Each side of a wafer dryer's cabinet has a service opening, 300 mm wide and 460 mm high, and this cover closes it; behind one lie mains fuses, so it may come off only with a tool. The side panel is 12 mm polypropylene, its outer face must stay flat, and it can be recessed and fitted with M4 inserts 6 mm long in a rim up to 28 mm wide round the opening. Nothing presses on the cover but a hand, it is wiped with water, and 400 are needed a year.

A tool must be needed, so the cover is held by screws and not by catches. It is a flat plate of 336 × 496 mm, which overlaps the opening by 18 mm all round and stays well inside the 28 mm rim.

The thickness follows from the side panel. At 4 mm the cover can lie flush in a recess and leaves 12 − 4 = 8 mm of panel behind it, enough for a 6 mm insert. Six 4.5 mm holes stand in the middle of the overlap, 318 mm apart across and 239 mm apart in height, so the long edges are also held halfway up. They are countersunk for M4 heads, which keeps the outside flat.

PP bears the wiping and matches the panel. The plate is routed from sheet, which needs no mould for 400 a year; its corners have a radius of 12 mm.

CAD program (build123d, mm):

```python
"""Service hatch."""

from build123d import *

UP = (0, 0, 1)
DOWN = (0, 0, -1)
SIDES = (-1, 1)
CLEAR = {3: 3.4, 4: 4.5, 5: 5.5, 6: 6.6, 8: 9}
HATCH_W = 336
HATCH_H = 496
HATCH_T = 4
HATCH_R = 12
HATCH_LEDGE = 18
HATCH_SCREWS = [(s * (HATCH_W - HATCH_LEDGE) / 2, i * (HATCH_H - HATCH_LEDGE) / 2) for i in (-1, 0, 1) for s in SIDES]


def block(w, h, z0, z1, places=((0, 0),), radius=0, mode=Mode.ADD):
    with BuildSketch(Plane.XY.offset(z0)) as s:
        with Locations(*places):
            RectangleRounded(w, h, radius) if radius else Rectangle(w, h)
    extrude(s.sketch, z1 - z0, dir=UP, mode=mode)


def boss(d, z0, z1, places=((0, 0),), mode=Mode.ADD):
    with Locations(*[(x, y, (z0 + z1) / 2) for x, y in places]):
        Cylinder(d / 2, abs(z1 - z0), mode=mode)


def bore(d, z0, z1, places=((0, 0),)):
    boss(d, z0, z1, places, Mode.SUBTRACT)


def countersink(m, starts, along):
    """For ISO 10642 heads."""
    with Locations(*[Plane(p, z_dir=along).location for p in starts]):
        Cone(1.12 * m, m / 2, 0.62 * m, align=(Align.CENTER, Align.CENTER, Align.MIN), mode=Mode.SUBTRACT)


with BuildPart() as p:
    block(HATCH_W, HATCH_H, -HATCH_T, 0, radius=HATCH_R)
    bore(CLEAR[4], -HATCH_T, 0, HATCH_SCREWS)
    countersink(4, [(x, y, 0) for x, y in HATCH_SCREWS], DOWN)

result = p.part
```
